Please design the side plate for the lowest stair flight of a large yard crane. From the flight's foot, which stands on top of a flat beam, the landing above is 5,250 mm away and 5,450 mm up. There are 25 risers of 218 mm with a going of 210 mm. The treads are channels 200 mm deep with 40 mm lips down; their tops lie on the line of the steps, and their ends meet the plate's inner face. The landing has a 100 mm lip down. Handrail posts stand on the plate's upper part. Allow for 500 kg of people and tools on the flight, outdoors. Two plates carry a flight, and 200 are needed a year.

The plate must cover each tread's end and carry half the flight over 5.25 m. I cut it from 8 mm S355, with its edges 140 mm above and 240 mm below the line of the steps, measured plumb. A tread's front edge then lies 140 − 104 = 36 mm below the upper edge, a small kerb for the foot, and its rear lip ends 96 mm above the lower one.

Square to the slope the plate is 263 mm deep. Half the load and the flight's own weight make about 4.7 kN: 4.7 × 5.25/8 = 3.1 kN m, over 92,000 mm³ that is 34 MPa. The depth is there for the treads and rail posts more than for strength.

The foot is cut level, so 231 mm of edge stands on the beam for its weld. The top end is plumb and 380 mm high, and covers the landing's lip.

The model, in CadQuery:

```python
"""First stringer. Side of the long flight that starts on the sill."""

import cadquery as cq

SILL_TOP = 3150
WALK_Z = 22400
RISER = 200
STRINGER_T = 8
FLIGHT_RISERS, STEPS_RISERS, FIRST_RISERS, FIRST_GOING = 16, 5, 25, 210
TOP_LANDING_Z = WALK_Z - FLIGHT_RISERS * RISER
LANDING_Z = [TOP_LANDING_Z - (STEPS_RISERS + k * FLIGHT_RISERS) * RISER for k in (3, 2, 1, 0)]


def stringer(risers, going, riser):
    """The side of a flight, from the edge of one floor to that of the next."""
    run, rise = risers * going, risers * riser
    return (
        cq.Workplane("XY")
        .polyline([(0, 0), (240 * going / riser, 0), (run, rise - 240), (run, rise + 140), (0, 140)])
        .close()
        .extrude(STRINGER_T / 2, both=True)
    )


result = stringer(FIRST_RISERS, FIRST_GOING, (LANDING_Z[0] - SILL_TOP) / FIRST_RISERS)
```
